- Keeps water out of the gap where a stripped power cable enters a rubber plug.
- Datum: z = 0 at the plug's entrance; the cable runs towards −z.
- Plug tail: 25 mm across, from z = 0 to 15, where it starts to widen.
- Cable screen: 19 mm, from z = 0 to −13.
- Copper tape: 21 mm, from z = −13 to −33.
- Jacket: 25 mm, below z = −33.
- It waits on the cable while the plug is fitted, then is moved up over the joint.
- One fitter, no flame and no special tool.
- It stays under water for long periods and must keep its grip as the cable warms and cools.
- Needed: 50,000 a year.

Heat-shrink would need a flame, and a plain tight sleeve could not be pushed along the cable. A cold-shrink sleeve solves both. It is moulded small, opened onto a throw-away spiral core with a 30 mm bore, and closes when the fitter unwinds the core. Silicone stretches that far and recovers.

The bore follows the steps of the joint, 2.4 mm smaller in diameter at each: 22.6 mm on tail and jacket, 16.6 on the screen and 18.6 on the tape. Once fitted, it stays stretched by about a tenth on tail and jacket, so it keeps pressing as the cable changes size.

It is 67.5 mm long, and covers 14.5 mm of the tail and 20 mm of the jacket. The wall is 2.7 mm as moulded, but thins to 1.6 at the step off the tail and 1.9 at the step onto the jacket. The steps are rounded so that they strip. Two mandrels meet in the narrow neck, so that no 22.6 mm end has to be dragged through it, which would stretch it by a third.

The part in CadQuery (millimetres):

```python
"""Jacket seal. Here z = 0 is 183 mm above the plug's entrance, which is the brief's datum."""

import cadquery as cq

TAIL_R = 12.5
ENTRANCE_Z = -183
SCREEN_R = 9.5
TAPE_R = 10.5
TAPE_Z = -196
JACKET_R, JACKET_Z = 12.5, -216
SEAL_TOP_Z, SEAL_END_Z, SEAL_WALL = -168.5, -236, 1.5
SEAL_SQUEEZE = 1.2  # as moulded: once fitted it stays stretched by a tenth


def seal_form(grow, top_z=SEAL_TOP_Z, end_z=SEAL_END_Z):
    """The steps that the seal covers (tail, screen, tape, jacket), larger by grow."""
    step = max(grow, 0)
    radii = (TAIL_R, SCREEN_R, TAPE_R, JACKET_R)
    levels = (top_z, ENTRANCE_Z - step, TAPE_Z + step, JACKET_Z + step, end_z)
    corners = [(r + grow, z) for n, r in enumerate(radii) for z in levels[n:n + 2]]
    return (
        cq.Workplane("XZ")
        .polyline([(0, top_z), *corners, (0, end_z)])
        .close()
        .revolve(360, (0, 0, 0), (0, 1, 0))
        .edges("%CIRCLE")
        .fillet(0.4)
    )


seal = seal_form(SEAL_WALL).cut(
    seal_form(-SEAL_SQUEEZE, SEAL_TOP_Z + 1, SEAL_END_Z - 1)
)

result = seal
```
